- Fixed column of a camera lift with 300 mm of stroke; 100 a year.
- Datum: the foot's deck, z up.
- Foot: a 57 mm square spigot, 22 high, with M5 threads in its left and right faces at z 12, 20 mm either side of the middle.
- Slider inside: 56.4 mm square, z 32 to 54 when down. Its M6 set-screw pads, 18 mm either side of the middle, are adjusted from outside: z 38 front and rear, z 48 left and right.
- Top guide: sits on the end at z 540 and reaches 20 in; M6 pads pass through it at z 530, 18 either side of the middle on each face.
- Two leads, 6 and 4 mm, leave the slider to the left at z 40 and travel with it.
- The slider must not pass 302 mm of travel.
- A collar grips a 63.5 mm square at z 164.
- Load: 50 N sideways, 880 mm above the collar.

Collar and spigot call for a square of 63.5 mm outside and about 57 inside. That is stock 6063-T6 tube with a 3.175 mm wall, so it is only sawn to 540 mm, slotted, drilled and tapped.

Strength is no issue. The push gives 50 x 0.88 = 44 N m at the collar, about 3.5 MPa with the slot. The wall earns its thickness as thread: eight M6 holes near the top hold the guide's pads, with three turns each.

The slot in the left face is 14 mm wide and runs from z 16 to 358, so the leads keep clear of both ends. Eight 4 mm holes let a key reach the lowered slider's pads, which are set to the tube as delivered.

Two M5 threads, front and rear at z 357.5, take stop screws. Their lower edges meet the slider at 301 mm of travel. Four 5.5 mm holes fix the foot.

CAD program (build123d, mm):

```python
"""Outer tube. z = 0 lies 106 under the foot's deck; x points to the front, y to the left."""

from build123d import *

STROKE = 300
OUTER_TUBE = 63.5
TUBE_WALL = 3.175
TUBE_R = 4
FOOT_DECK = (100, 106)
FOOT_SPIGOT = 128
OUTER_TOP = 646
INNER_Z = (160, 748)
SLIDER_Z = 138
FOOT_SCREW_Z = 118
GUIDE_SCREW_Z = OUTER_TOP - 10
PAD_AT = 18
KEY_HOLE = 4
UP_STOP, OVERRUN = 5, 1  # two screws in the outer tube meet the slider so far past the stroke
DOWN = (Align.CENTER, Align.CENTER, Align.MAX)
SIDE_VIEW = Plane((0, 0, 0), x_dir=(1, 0, 0), z_dir=(0, -1, 0))  # sketches in (x, z)


def at(point, axis=(0, 0, 1), across=None):
    """The place at a point whose z runs along an axis and whose x runs across."""
    return Location(Plane(point, x_dir=across, z_dir=axis))


PITCH = {2: 0.4, 3: 0.5, 4: 0.7, 5: 0.8, 6: 1.0}
CORE = {2: 1.6, 3: 2.5, 4: 3.3, 5: 4.2, 6: 5.0}
CLEAR = {2: 2.4, 3: 3.4, 4: 4.5, 5: 5.5, 6: 6.6}


def bore(places, d, depth, lead=0.0):
    """Holes that go down from their places, with a lead-in."""
    with Locations(*places):
        Cylinder(d / 2, depth, align=DOWN, mode=Mode.SUBTRACT)
        if lead:
            Cone(d / 2, d / 2 + lead, lead, align=DOWN, mode=Mode.SUBTRACT)


def tapped(places, d, depth, blind=True):
    bore(places, d, depth)
    if blind:
        bore(places, CORE[d], depth + 3 * PITCH[d])


OUTER_BORE = OUTER_TUBE - 2 * TUBE_WALL
CABLE_SLOT, CABLE_SLOT_W = (FOOT_SPIGOT - 6, INNER_Z[0] + STROKE + 4), 14


def square(side, z, radius=TUBE_R):
    with BuildPart() as bar:
        with BuildSketch(Plane.XY.offset(z[0])):
            RectangleRounded(side, side, radius)
        extrude(amount=z[1] - z[0])
    return bar.part


def on_faces(side, z, across):
    """Places on the front and rear faces of a square tube; their z points outward."""
    return [at((s * side / 2, y, z), (s, 0, 0)) for s in (1, -1) for y in across]


def pads(side, z, stagger=0):
    """Two places on each face of a square; their z points outward."""
    return [Rot(0, 0, 90 * k) * at((side / 2, s * PAD_AT, z + k % 2 * stagger), (1, 0, 0)) for k in range(4) for s in (1, -1)]


def slider_pads(side):
    return pads(side, SLIDER_Z + 6, 10)


def up_stops():
    return on_faces(OUTER_TUBE, INNER_Z[0] + STROKE + OVERRUN + UP_STOP / 2, (0,))


def foot_screws(side):
    return [at((x, s * side / 2, FOOT_SCREW_Z), (0, s, 0)) for s in (1, -1) for x in (-20, 20)]


low, high = CABLE_SLOT
with BuildPart() as tube:
    add(square(OUTER_TUBE, (FOOT_DECK[1], OUTER_TOP)))
    add(square(OUTER_BORE, (FOOT_DECK[1], OUTER_TOP), TUBE_R - TUBE_WALL), mode=Mode.SUBTRACT)
    with BuildSketch(SIDE_VIEW.offset(-OUTER_TUBE / 2)):  # the cable's slot
        with Locations((0, (low + high) / 2)):
            SlotOverall(high - low, CABLE_SLOT_W, rotation=90)
    extrude(amount=TUBE_WALL + 1, mode=Mode.SUBTRACT)
    bore(foot_screws(OUTER_TUBE), CLEAR[5], TUBE_WALL + 1)
    tapped(pads(OUTER_TUBE, GUIDE_SCREW_Z), 6, TUBE_WALL, blind=False)
    bore(slider_pads(OUTER_TUBE), KEY_HOLE, TUBE_WALL + 1)  # a key reaches the lowered slider's pads
    tapped(up_stops(), UP_STOP, TUBE_WALL, blind=False)

result = tube.part
```
